Design the ring that carries the magnets of an outrunner motor on a lifting drone. It hangs from the motor's cap and spins round the stator. Heights are from the ring's lower end.

1. Magnets: 28 arcs, 73 mm across their outside and about 6.4 mm wide, 48 g in all, bonded in from 1.5 to 15 mm. They put about 0.8 T into the air gap, and the ring must close their circuit.
2. Cap: a spigot of 72.97 mm, bonded in from above, between 15 and 17.5 mm. Its shoulder rests on the ring's upper end.
3. A closing ring with the same spigot diameter fills the lowest 1.5 mm.
4. Duty: 2.9 N m and 6,290 rpm, in damp air.
5. Mass counts. 360 a year.

The magnets decide both material and wall. Half of each magnet's flux turns sideways through the ring: 0.8 T × 3.2 mm in a 1.5 mm wall is 1.7 T, which mild steel still carries. A 1 mm wall would need 2.6 T and saturate. So the ring is mild steel S235, 73 mm inside and 76 mm outside.

Strength is no issue. At full speed the magnets pull outward with 0.048 × 0.035 × 659² = about 730 N in all; with the ring's own pull that makes about 9 MPa of hoop stress in the wall.

Bore and outside are turned from tube in one chucking, so the wall is even and little has to be balanced out. The bore runs straight through the 17.5 mm length: magnets and both spigots share one diameter. A 0.4 mm chamfer at each end leads the spigots in. Paint on the outside keeps off rust. Bore and ends stay bare, since the spigots have only 0.03 mm of play; there the adhesive must cover the steel.

The part in CadQuery (millimetres):

```python
"""Rotor ring. Its lower end lies at z = 15.5, so the brief's heights are z less 15.5."""

import cadquery as cq

CAN_D = 76
CAN_BORE = 73
CAN_FROM = 15.5
CAN_TO = 33

CAN_PROFILE = [
    (CAN_BORE / 2 + 0.4, CAN_FROM),
    (CAN_D / 2, CAN_FROM),
    (CAN_D / 2, CAN_TO),
    (CAN_BORE / 2 + 0.4, CAN_TO),
    (CAN_BORE / 2, CAN_TO - 0.4),
    (CAN_BORE / 2, CAN_FROM + 0.4),
]

result = (
    cq.Workplane("XZ")
    .polyline(CAN_PROFILE)
    .close()
    .revolve(360, (0, 0, 0), (0, 1, 0))
)
```
